Design the sliding surface of a small garden slide for children of 3 to 8. The datum is on the ground below the rear pair of fixing bolts; distances run forward.

- It hangs between two upright frames whose inner faces are 365 mm apart.
- Two M6 bolts a side enter from the frames at height 532 mm, at 0 and 140 mm forward, each through a 1.6 mm washer between frame and slide.
- The ladder's top rung, 112 mm behind the datum, is the limit at the rear. The child steps from it onto a seat about 600 mm high.
- The front end may rest on the lawn, within 1,450 mm.
- Level top at least 250 mm long, run-out at least 152 mm, sides at least 25 mm high.
- One child, 440 N, anywhere on it; 660 N in test.
- Full sun and frost.
- 20,000 a year.

A single skin would need deep ribs or a frame under it, so I make the chute hollow, blow-moulded in UV-stabilised HDPE with 3.5 mm walls. It is tough in frost and has no joints to pinch a child.

The bed starts level at 595 mm for about 270 mm, falls at 43° at its steepest, eases through a wave and levels out 48 mm above the ground, with about 160 mm of run-out. The sides rise 39 mm at the exit and about 60 mm at the entry.

The bed is 24 mm deep. Twelve cross grooves, 12.5 mm deep, stiffen the under skin. They stop 4.5 mm short of the upper skin, which settles on them under a child.

Hollow skirts 34 mm wide run down both sides. At the bolts their holes are 10.2 mm, to take a metal liner so that tightening doesn't crush them. The widest line is 363 mm, inside the 365 mm, and the sides draw in by 1° from it both ways to leave the mould. At the bolts that makes the chute 361.6 mm wide, to go between washers 361.8 mm apart.

The blow pin enters through a neck in the middle of the rear end. Left standing, its square lip would reach 2 mm above the bed where the child sits down, so it is trimmed flush with the rounded end and its edge broken by hand; the program draws that edge sharp. The 13 mm hole that stays lets in rain, which would freeze in the skirts if it had no way out. Each skirt therefore has a 6 mm drain hole, drilled through its outer side at the lowest point, 1,100 mm forward, centred 11 mm above the ground. The underside there stands on the lawn, and soil would plug a hole in it. The 4.5 mm of water left below the hole has room to swell as it freezes.

The part in build123d (millimetres):

```python
"""Chute. z = 0 is the ground and forward is -y; the brief's datum lies at y = -150."""

from math import cos, radians, sin, tan
from build123d import *

X = Vector(1, 0, 0)
Y = Vector(0, 1, 0)
WASHER_T = 1.6
DRAFT = 1
TUBE_D = 50
APEX_X, LEAN, SPREAD = 1175, 6.5, 25
SOCKET_END = 130
LEG_L = 935
LEG_RISE = cos(radians(SPREAD)) * cos(radians(LEAN))
BEAM_Z = (SOCKET_END + 2 * LEG_L) * LEG_RISE + TUBE_D / 2 * (1 - LEG_RISE**2) ** 0.5
BAR_WALL = 1.2
BRACE_AT = 1425
NECK_L = 12
HOOP_D = 25
HOOP_SPAN = 390
STAY_BOLTS = (-290, -150)
BED = [(0, 595, 0), (-415, 595, 220), (-695, 330, 600), (-1000, 195, 1200), (-1220, 48, 150), (-1480, 48, 0)]  # y, z, radius
SIDE_VIEW = [(-38, 578, 25), (-73, 657, 20), (-220, 634, 400), (-428, 634, 220), (-716, 364, 470), (-1018, 229, 1000), (-1232, 87, 150), (-1410, 87, 45),
             (-1447, 36, 25), (-1415, 10, 20), (-1315, 10, 20), (-1290, 0, 25), (-1215, 0, 60), (-980, 158, 950), (-673, 293, 500), (-450, 506, 60), (-83, 506, 30)]
BED_T, BED_W, BED_COVE, SIDE_SLOPE, SKIRT_T = 24, 246, 35, 56, 34
CHUTE_EDGE_R = (14, 11, 8)  # outside, along the trough and underneath
SKIRT_OUT = 0.8
CHUTE_HALF = (HOOP_SPAN - HOOP_D) / 2 - WASHER_T + SKIRT_OUT
CHUTE_WALL, CHUTE_RIBS, CHUTE_RIB_L, CHUTE_RIB_W = 3.5, 12, 240, 30  # ribs in the under skin
CHUTE_RIB_H = 12.5  # the bed settles onto the ribs under a child; they are not welded to it
LINER_D = 10
CHUTE_SLOPE, CHUTE_NECK_D = 21, 20
CHUTE_NECK = Plane((0, -42, 588), X, Y.rotate(Axis.X, CHUTE_SLOPE))  # where the blow pin enters
DRAIN_D, DRAIN_Y, DRAIN_Z = 6, -1250, 11  # at the skirts' lowest point, but clear of the soil


def leg_frame(end, side):
    """On a leg of the swing's A-frame beside the slide, from its apex: z runs down the leg, x out of the A-frame's plane."""
    lean, spread = radians(LEAN), radians(SPREAD)
    down = Vector(end * sin(lean), 0, -cos(lean)) * cos(spread) + Y * side * sin(spread)
    return Plane((end * APEX_X, 0, BEAM_Z), (end * cos(lean), 0, sin(lean)), down)


def brace_frame(end):
    """At the middle of the brace between two such legs, which sets the height of the bolts: x runs along it, z out of the A-frame's plane."""
    front, rear = (leg_frame(end, side).from_local_coords((TUBE_D / 2 + BAR_WALL, 0, BRACE_AT)) for side in (-1, 1))
    return Plane((front + rear) / 2, Y, leg_frame(end, 1).x_dir)


STAY_Z = brace_frame(-1).origin.Z


def drills(holes, length):
    return [Plane(at, z_dir=way) * Solid.make_cylinder(d / 2, length, Plane.XY.offset(-length / 2)) for at, way, d in holes]


def rounded(corners):
    """A closed outline through (x, y, radius)."""
    with BuildSketch() as sketch:
        with BuildLine():
            FilletPolyline([c[:2] for c in corners], radius=[c[2] for c in corners], close=True)
        make_face()
    return sketch.sketch


def groove(length, width, depth, grow, top_r=5, taper=27):
    """A groove that rises from z = 0 in the underside of a blown piece; grow gives the inside of its wall."""
    more = 2 * (grow / cos(radians(taper)) + 5 * tan(radians(taper)))
    with BuildPart() as part:
        with BuildSketch(Plane.XY.offset(-5)):
            SlotOverall(length + more, width + more)
        extrude(amount=5 + depth + grow, taper=taper)
        fillet(part.edges().group_by(Axis.Z)[-1], top_r + grow)
    return part.part


def bed_line():
    with BuildLine(Plane.YZ) as line:
        FilletPolyline([p[:2] for p in BED], radius=[p[2] for p in BED[1:-1]])
    return line.wire()


def chute_half(inset=0):
    """Half an H section swept down the bed's line and trimmed to the side view, with its edges rounded."""
    tall = 100
    lean, wide = tall * tan(radians(DRAFT)), CHUTE_HALF - SKIRT_T
    section = rounded([(-BED_T, 0, 0), (BED_W / 2, 0, BED_COVE), (BED_W / 2 + 80 / tan(radians(SIDE_SLOPE)), 80, 0), (CHUTE_HALF - lean, tall - BED_T / 2, 0), (CHUTE_HALF, -BED_T / 2, 300),
                       (CHUTE_HALF - lean, -BED_T / 2 - tall, 0), (wide + lean, -BED_T - tall, 0), (wide, -BED_T, 6), (-BED_T, -BED_T, 0)])
    path, trim, rib = bed_line(), rounded(SIDE_VIEW), groove(CHUTE_RIB_L, CHUTE_RIB_W, CHUTE_RIB_H, inset)
    stations = [(i + 1) / (CHUTE_RIBS + 1) for i in range(CHUTE_RIBS)]
    with BuildPart() as part:
        with BuildSketch(Plane(path @ 0, X, -Y)):
            add(section)
            offset(amount=-inset)
        sweep(path=path)
        with BuildSketch(Plane.YZ):
            add(trim)
            offset(amount=-inset)
        extrude(amount=HOOP_SPAN, mode=Mode.INTERSECT)
        sharp = part.edges(Select.NEW).filter_by(lambda e: e.center().X > 1)
        for rim, r in zip(sorted(Wire.combine(sharp), key=lambda w: -w.bounding_box().max.X), CHUTE_EDGE_R):
            fillet(rim.edges(), r - inset)
        with Locations([Plane(path @ t, X, (path % t).cross(X)).offset(-BED_T) for t in stations]):
            add(rib, mode=Mode.SUBTRACT)
        fillet(part.edges(Select.NEW).filter_by(lambda e: e.center().X > 1), CHUTE_EDGE_R[2] - inset)
        if inset:  # the neck is trimmed flush with the end, so only its bore is left; its edge is broken by hand
            with BuildSketch(CHUTE_NECK):
                Circle(CHUTE_NECK_D / 2 - inset)
                split(bisect_by=Plane.YZ)
            extrude(amount=-NECK_L)
    return part.part


CHUTE_HOLES = [(Vector(side * (CHUTE_HALF - SKIRT_T / 2), y, STAY_Z), X * side, LINER_D + 0.2) for side in (-1, 1) for y in STAY_BOLTS]
DRAIN_HOLES = [(Vector(side * CHUTE_HALF, DRAIN_Y, DRAIN_Z), X * side, DRAIN_D) for side in (-1, 1)]  # through the outer side only

with BuildPart() as part:
    add(chute_half())
    add(chute_half(CHUTE_WALL), mode=Mode.SUBTRACT)
    add(drills(CHUTE_HOLES + DRAIN_HOLES, SKIRT_T + 4), mode=Mode.SUBTRACT)
    mirror(about=Plane.YZ)

result = part.part
```
